The glass-filled polyamide rotor of a switch pole is open at its rear, where a contact spring is loaded once two copper bars have been slid in through its sides; 160,000 times a year it must be closed for good, given a rear pivot, and its bars kept centred. Forward of the mounting face, the pivot's bearing is a 5.25 mm bore from 6 to 9 mm with a closed bottom, and the rotor, which turns 50° and must be able to float back 0.9 mm, ends at 11.2 mm in a 10 mm stem with a 6.4 mm bore. The spring, 5.8 mm in diameter, stands on a seat at 13.5 mm and pushes back with about 20 N; the bars, with 2.2 mm holes, lie at 21.6 to 23.6 mm, where the rear one can yield 1 mm, and at 26 to 28 mm, and a welded contact may load the pivot sideways with an estimated 400 N.

Pivot, spring seat and centring pin share one axis, so one turned-looking moulding provides all three and keeps them in line. It is made of PA6-GF30 V0, like the rotor, so that the two can be welded ultrasonically against the spring. A shear joint of this size takes 0.2 to 0.3 mm a side; the 0.04 mm of a press fit would give the weld too little to melt. The spigot is therefore moulded 6.9 mm in diameter, 0.25 mm a side larger than the bore, behind a lead-in 6.3 mm in diameter and 0.5 mm long. The welding nest clasps the stem, so that it can't spread.

Over its other 1.8 mm the spigot displaces 5.2 x 1.8 = 9.4 mm³ of melt. Under a flat flange this would lie about 0.25 mm thick and take as much from the float. A groove in the flange round the spigot, 8.4 mm in outer diameter and 0.6 mm deep, has room for 10.8 mm³.

The pivot is 5 mm in diameter and starts 7 mm forward. A 9.8 mm flange begins at 9.9 mm and meets the bearing after 0.9 mm of float, 0.1 mm before the pivot would touch bottom. At 400 N, acting 1.9 mm from the flange, the pivot bends to about 400 x 1.9 / 11.4 = 67 MPa.

The pin tapers from 2.25 to 2 mm for the mould. It is 2.1 mm thick at the rear bar, which can therefore slide on it, and stops 0.2 mm short of the front bar's face. A 2.6 mm core from behind leaves 1.2 mm of wall in the pivot.

CAD program (build123d, mm):

```python
"""Rotor plug."""

from build123d import *

RAIL_Z = 4
WALL = 2
THIN = 1.5
DRAFT = 0.5
GAP = 0.1
FLOOR_Z = RAIL_Z + WALL
MELT = 0.25  # the spigot's radius over that of the rotor's bore, as moulded for the shear joint
LEAD_D, LEAD_L = 6.3, 0.5  # enters the bore before the weld
TRAP_D, TRAP_DEEP = 8.4, 0.6  # groove in the flange, for the melt
BLADE_Z = 23
BLADE_T = 3
BAR_T = 2
FLOAT_BACK = 0.9
FRONT_BAR_Z = BLADE_Z + BLADE_T
ROTOR_Z = 11.2
ROTOR_BORE = 6.4
PIVOT_D, BEARING_Z, PLUG_Z, PLUG_FLANGE_R, PLUG_PIN_D, PLUG_CORE_D = 5, 9, 13.5, 4.9, 2.25, 2.6
PLUG_FLANGE_Z = BEARING_Z + FLOAT_BACK


def discs(d, *places):
    with BuildSketch() as sketch:
        with Locations(*(places or [(0, 0)])):
            Circle(d / 2)
    return sketch.sketch


def outline(*corners, r=0):
    anticlockwise = sum(a[0] * b[1] - a[1] * b[0] for a, b in zip(corners, corners[1:] + corners[:1])) > 0
    with BuildSketch() as sketch:
        Polygon(*(corners if anticlockwise else corners[::-1]), align=None)
        if r:
            fillet(sketch.vertices(), r)
    return sketch.sketch


def tapered(sketch, root, tip, draft=DRAFT, plane=Plane.XY, r=0, tip_r=0):
    """Drafted extrusion: the sketch's size at its root, narrower toward its tip; r rounds its corners, tip_r the rim of its tip."""
    body = extrude(sketch, abs(tip - root), taper=draft, mode=Mode.PRIVATE)
    if r:
        body = body.fillet(r, body.edges().group_by(Axis.Z)[1])
    if tip_r:
        body = body.fillet(tip_r, body.edges().group_by(Axis.Z)[-1])
    return plane.offset(root) * (body if tip > root else body.mirror(Plane.XY))


def pad(sketch, root, tip, draft=DRAFT, plane=Plane.XY, mode=Mode.ADD, **radii):
    add(tapered(sketch, root, tip, draft, plane, **radii), mode=mode)


def pocket(sketch, mouth, floor, draft=DRAFT, plane=Plane.XY, **radii):
    pad(sketch, mouth, floor, draft, plane, Mode.SUBTRACT, **radii)


def turned(*corners, mode=Mode.ADD):
    """A profile of (radius, z) revolved about Z."""
    revolve(Plane.XZ * outline(*corners), Axis.Z, mode=mode)


foot, flange, seat = FLOOR_Z + FLOAT_BACK + GAP, PLUG_FLANGE_Z, ROTOR_BORE / 2 + MELT
trap, step = ROTOR_Z - TRAP_DEEP, PLUG_Z - LEAD_L
with BuildPart() as plug:
    turned((0, foot), (PIVOT_D / 2, foot), (PIVOT_D / 2, flange), (PLUG_FLANGE_R, flange), (PLUG_FLANGE_R, ROTOR_Z), (TRAP_D / 2, ROTOR_Z),
           (TRAP_D / 2, trap), (seat, trap), (seat, step), (LEAD_D / 2, step), (LEAD_D / 2, PLUG_Z), (0, PLUG_Z))
    chamfer(plug.edges().filter_by(GeomType.CIRCLE).group_by(Axis.Z)[-1], 0.2)
    pad(discs(PLUG_PIN_D), PLUG_Z, FRONT_BAR_Z + BAR_T - 2 * GAP)
    pocket(discs(PLUG_CORE_D), foot, PLUG_Z - THIN, 2 * DRAFT)

result = plug.part
```
